This part is the turning floor of a robot's camera head. Heights in mm from its underside, where a fixed lip seal, 151 to 158 across, runs on it.

- Bearings: two, 40 × 68 × 15, at −34 to −19 and −11 to 4. The fixed flange below them ends at −37.
- The head's round neck, 157.9 across, enters from above down to the floor at 6, and is sealed with a 158 × 3 O-ring. Four M4 screws come from below, on a 142 circle.
- A worm drive stands on the floor. Its two M4 screws are at (−40, ±25) from the axis, and two 5 mm dowels at (−47, ±14) fix the gear's centre distance.
- A board bracket, a sensor and a wire fork, each with two M3 screws, also stand there.
- The fixed skirt below is 163 wide. Rain must run off clear of it.
- A 100 N push at 127 tilts the head.
- 200 a year.

Bearings, seal face and neck socket must share one axis, so I turn the hub from 6061 in two chuckings. For the second it is centred, to within 0.02 mm, on the bearing seat bored in the first.

A sleeve, 80 mm outside, hangs below the floor and holds both bearings in 68 mm seats. An 8 mm rib between the seats keeps the bearings apart, their middles 23 mm from each other. The push then loads the upper one most, with 100 × 153.5 / 23 = 667 N, which is little for this size.

The floor is 6 mm thick. Its underside is the seal's running face. A rim, 171 mm across, rises 20 mm round the neck. It overhangs the skirt by 4 mm, and a 3.5 mm bevel on top sheds rain. The groove in its 158 mm socket squeezes the O-ring by a fifth.

The floor's holes are drilled in a jig that is located in the bearing seat, and the dowel holes are reamed there, because they set the gear's mesh. Powder coat leaves the fits and the seal's running face bare.

CAD program (FreeCAD, mm):

```python
"""Pan hub. Its z counts from the ground under the robot: the underside, the brief's zero, is at 1086 (SEAM_Z)."""

import FreeCAD as App
import Part
from FreeCAD import Vector
from math import cos, radians, sin

SIDES = (1, -1)  # left, right
CLEAR = {2: 2.4, 3: 3.4, 4: 4.5, 5: 5.5, 6: 6.6, 8: 9, 10: 11}  # ISO 273 medium
SEAT_FIT = 0.01  # K7 for a bearing's outer ring in aluminium


def polar(r, angle):
    return r * cos(radians(angle)), r * sin(radians(angle))


def both(spots):
    return [(x, side * y) for side in SIDES for x, y in spots]


PLATE_T = 12
CAP_Z = 1016
BASE_Z = CAP_Z + 2 * PLATE_T
SEAM_Z = 1086
HUB_D = 171
HUB_TOP = 1112
FLOOR_Z = SEAM_Z + 6
NECK_SCREWS = [polar(71, a) for a in (62, 118, 242, 298)]
WORM_Y = 40
CARRIER_SCREWS = [(side * 25, WORM_Y) for side in SIDES]
DOWEL_D = 5
CARRIER_DOWELS = [(side * 14, WORM_Y + 7) for side in SIDES]
READER_R = 37
READER_SCREWS = [(side * 9, -READER_R) for side in SIDES]
BRACKET_SCREWS = both([(46, 22)])
FORK_SCREWS = [(side * 6, -50) for side in SIDES]


def holes(part, z, d, depth, spots):
    """Cuts holes upward from height z."""
    return part.cut([Part.makeCylinder(d / 2, depth, Vector(x, y, z)) for x, y in spots])


def turned(profile):
    """Revolves corners (radius, height) about the z axis."""
    points = [Vector(r, 0, z) for r, z in profile]
    face = Part.Face(Part.makePolygon(points + points[:1]))
    return face.revolve(Vector(0, 0, 0), Vector(0, 0, 1), 360)


def stepped(start, outside, inside=(), edge=0.5, grooves=()):
    """The half section of a turned piece from steps (diameter, up to). Outer corners have a lead-in chamfer, but not at the grooves' heights."""
    def run(steps):
        starts = [start] + [z for _, z in steps]
        return [point for (d, z), z0 in zip(steps, starts) for point in ((d / 2, z0), (d / 2, z))]

    sharp = [Vector(r, z, 0) for r, z in run(outside) + run(inside or [(0, outside[-1][1])])[::-1]]
    profile = []
    for before, at, after in zip(sharp[-1:] + sharp, sharp, sharp[1:] + sharp[:1]):
        to_before, to_after = before - at, after - at
        size = min(edge, to_before.Length / 2.5, to_after.Length / 2.5)
        if at.x > 0 and size > 0.1 and all(abs(at.y - z) >= 2.5 for z in grooves) and to_after.cross(to_before).z > 0:
            profile += [at + to_before * (size / to_before.Length), at + to_after * (size / to_after.Length)]
        else:
            profile.append(at)
    return [(round(p.x, 4), round(p.y, 4)) for p in profile]


PAN_BEARING_Z = (BASE_Z + 12, FLOOR_Z - 17)
NECK_SOCKET = 158
NECK_SPIGOT = 157.9
NECK_SEAL_Z, NECK_GROOVE = HUB_TOP - 7, NECK_SPIGOT + 4.8  # squeezes an O-ring 158 x 3 by a fifth
PAN_HUB_PROFILE = stepped(PAN_BEARING_Z[0], [(80, SEAM_Z), (HUB_D, HUB_TOP)],
                          [(68 - SEAT_FIT, PAN_BEARING_Z[0] + 15), (62, PAN_BEARING_Z[1]), (68 - SEAT_FIT, FLOOR_Z),
                           (NECK_SOCKET, NECK_SEAL_Z - 2), (NECK_GROOVE, NECK_SEAL_Z + 2), (NECK_SOCKET, HUB_TOP)], grooves=[NECK_SEAL_Z])
PAN_HUB_PROFILE = [(r - 3, z) if (r, z) == (HUB_D / 2 - 0.5, HUB_TOP) else (r, z - 3) if (r, z) == (HUB_D / 2, HUB_TOP - 0.5) else (r, z)
                   for r, z in PAN_HUB_PROFILE]  # the rim's wide bevel sheds rain


def on_pan_floor(spots):
    """The pan drive stands a quarter turn round, behind the spindle."""
    return [(-y, x) for x, y in spots]


hub = turned(PAN_HUB_PROFILE)
depth = FLOOR_Z - SEAM_Z
hub = holes(hub, SEAM_Z, CLEAR[4], depth, NECK_SCREWS + on_pan_floor(CARRIER_SCREWS))
hub = holes(hub, SEAM_Z, DOWEL_D, depth, on_pan_floor(CARRIER_DOWELS))
hub = holes(hub, SEAM_Z, CLEAR[3], depth, BRACKET_SCREWS)
hub = holes(hub, SEAM_Z, 3, depth, FORK_SCREWS + [(x, -y) for x, y in READER_SCREWS])

result = hub
Part.show(result)
```
